Each of the four live conductors in a busway carries 400 A over 2,990 mm, and 17 kA for 0.1 s, inside an insulating sleeve with a clear space 10.4 mm wide and 27.6 mm high. Sprung contacts come up from below at any point, through a 4.2 mm slit, and spread outward to grip faces 5.2 mm apart. Measured from either tip, a joint squeezes the last 40 mm, where the end must be 27 mm high and 7.8 mm thick around a 3 mm filler plate held by flush 3 mm rivets at 7 and 20 mm, 12 mm above the lower edge; a 4.8 mm peg from above anchors one end at 63 mm, and the fitter may put the piece in either way round (40,000 a year).

Contacts that spread outward want two facing walls, so this is a channel, open below, roll formed from 2.4 mm copper strip. The strip is bought with a stripe of tin where the contacts slide, inside each leg, as bare copper would oxidise there and run hot. It is 10 mm wide and 27 mm high, with 5.2 mm between the legs. The section is 134 mm², or 3.0 A/mm². Across the rivet holes 116 mm² remain, 3.4 A/mm², while the fault needs only 17,000 × √0.1 / 97 = 55 mm², where 97 lets the copper go from 65 °C to 125 °C, which the polycarbonate sleeve still bears.

The crown is a half round of 5 mm outside radius, an easy bend for this strip.

The last 42 mm are pressed in to 2.4 + 3 + 2.4 = 7.8 mm, over a 9 mm taper. The inside radius there is only 1 mm, so the pressing needs a crack test. Rivet holes are countersunk to 4.6 mm to leave the clamped faces flat. Both ends have a 5 mm peg hole in the crown, so either can face the peg.

CAD program (CadQuery, mm):

```python
"""Phase conductor. shut=False: as rolled, before its ends are pressed on the spacers.
Origin: the middle of the length, 13.5 below the lower edge. The length runs along Y, and the crown is up."""

import cadquery as cq

LENGTH = 2990  # from tip to tip
BAR_W, BAR_BOTTOM, BAR_TOP = 10, 13.5, 40.5


class Strip:
    def __init__(self, t, width, radius):  # thickness, outer width and outer bend radius
        self.t, self.width, self.radius = t, width, radius


PHASE = Strip(2.4, BAR_W, BAR_W / 2)
PRESSED_L, TAPER_L, PRESSED_R = 42, 9, 1
RIVET_HOLE = 3.1
SINK_D = 4.6
RIVET_Z = 25.5
RIVETS = (7, 20)  # from the tip
PEG_HOLE = 5
PEG_FROM_TIP = 63
SPACER_T = 3
ENDS = (-1, 1)


def arch(plane, width, bottom, top, radius):
    """An upright strip whose upper corners are rounded."""
    x, shoulder = width / 2, top - radius
    shape = plane.moveTo(-x, bottom).lineTo(x, bottom).lineTo(x, shoulder)
    if width - 2 * radius > 0.01:
        shape = (
            shape.tangentArcPoint((x - radius, top), relative=False)
            .lineTo(radius - x, top)
            .tangentArcPoint((-x, shoulder), relative=False)
        )
    else:
        shape = shape.threePointArc((0, top), (-x, shoulder))
    return shape.close()


def bar_outline(from_middle, strip, side=0, above=0, bottom=BAR_BOTTOM):
    """The outside of a conductor, grown by so much at each side and above."""
    plane = cq.Workplane("XZ", origin=(0, -from_middle, 0))
    return arch(plane, strip.width + 2 * side, bottom, BAR_TOP + above, strip.radius + side)


def pressed(strip):
    """The section of a conductor's end."""
    return Strip(strip.t, SPACER_T + 2 * strip.t, PRESSED_R + strip.t)


def half_bar(strip, tip, grow, bottom):
    """Half a conductor, filled: the straight track, the taper and the nose."""
    taper = LENGTH / 2 - PRESSED_L
    track = bar_outline(0, strip, grow, grow, bottom).extrude(taper - TAPER_L)
    neck = cq.Solid.makeLoft(
        [
            bar_outline(taper - TAPER_L, strip, grow, grow, bottom).val(),
            bar_outline(taper, tip, grow, grow, bottom).val(),
        ],
        True,
    )
    nose = bar_outline(taper, tip, grow, grow, bottom).extrude(PRESSED_L)
    return track.union(cq.Workplane(obj=neck)).union(nose)


RIVET_Y = [end * (LENGTH / 2 - y) for end in ENDS for y in RIVETS]
PEG_Y = [end * (LENGTH / 2 - PEG_FROM_TIP) for end in ENDS]  # a conductor has both holes, so it fits either way round
strip = PHASE
shut = True

tip = pressed(strip) if shut else strip
conductor = (
    half_bar(strip, tip, 0, BAR_BOTTOM)
    .cut(half_bar(strip, tip, -strip.t, 0))
    .mirror("XZ", union=True)
)
if strip == PHASE:
    conductor = (
        conductor.copyWorkplane(cq.Workplane("XY", origin=(0, 0, BAR_TOP)))
        .pushPoints([(0, y) for y in PEG_Y])
        .hole(PEG_HOLE, BAR_W / 2)
    )
for side in ENDS:
    flank = cq.Plane(origin=(side * tip.width / 2, 0, RIVET_Z), xDir=(0, 1, 0), normal=(side, 0, 0))
    conductor = (
        conductor.copyWorkplane(cq.Workplane(flank))
        .pushPoints([(y, 0) for y in RIVET_Y])
        .cskHole(RIVET_HOLE, SINK_D, 90, strip.t + 1)
    )

result = conductor
```
